This is the face by which a mowing head hangs on its carrier. It closes the rear of a short box beam on the head's housing. Sizes are from the middle plane and down from the beam's top.

- Carrier: a 15 mm plate, its lower edge 93 mm down, with four M16 x 35 bolts, 185 mm to each side, 23 and 68 mm down. The bolts come from the carrier's side.
- The beam's 6 mm top plate is flush with the top. Its 6 mm end plates have their outer faces 230 mm to each side.
- The housing's flat rear wall, 4 mm thick, runs from 88 to 139 mm down.
- Load: a 230 kg head, centred about 0.3 m in front of the joint, plus shocks.
- The head is taken off and refitted often.

Bolts that come from one side need threads here, and the frequent changes ask for deep ones. So this is a thick plate: 20 mm of S355, laser-cut and tapped M16. The bolts are 35 mm long and pass through 15 mm, so they use all 20 mm of thread.

The overhang makes 230 x 9.81 x 0.3 = 680 Nm. If the joint pivots on the carrier plate's lower edge, each upper bolt is pulled with a little over 4 kN, which is light for M16.

The plate is 460 mm wide, out to the end plates. The bolts are then only some 40 mm from a welded end, and the pull has a short way into the beam. It is 125 mm high and so laps 37 mm onto the housing's rear wall, where its lower edge is welded.

The model, in CadQuery:

```python
"""Beam back. x runs forward and z up from the axis of the head's rotor, y from the middle plane; the beam's top is at z = 163."""

import cadquery as cq

TOOL_X = 700
COUPLING_X = 782
COUPLING_BOLTS = [(y, z) for y in (-185, 185) for z in (23, 68)]
SPRING_X = 751
ROTOR = (1078, -72)  # x and z of the rotor's axis; these and all x and z above count forward and up from the axis about which the carrier is lifted
BACK_X = 2 * SPRING_X - TOOL_X - ROTOR[0]
HEAD_BEAM_Y = 230
HEAD_BEAM_Z = (30, 163)


back = (
    cq.Workplane("YZ", origin=(BACK_X, 0, 0))
    .polyline([
        (HEAD_BEAM_Y, HEAD_BEAM_Z[0] + 8),
        (HEAD_BEAM_Y, HEAD_BEAM_Z[1]),
        (-HEAD_BEAM_Y, HEAD_BEAM_Z[1]),
        (-HEAD_BEAM_Y, HEAD_BEAM_Z[0] + 8),
    ])
    .close()
    .pushPoints([(y, z - ROTOR[1]) for y, z in COUPLING_BOLTS])
    .circle(16 / 2)
    .extrude(COUPLING_X - ROTOR[0] - BACK_X)
    .edges("|X and <Z")
    .fillet(6)
)

result = back
```
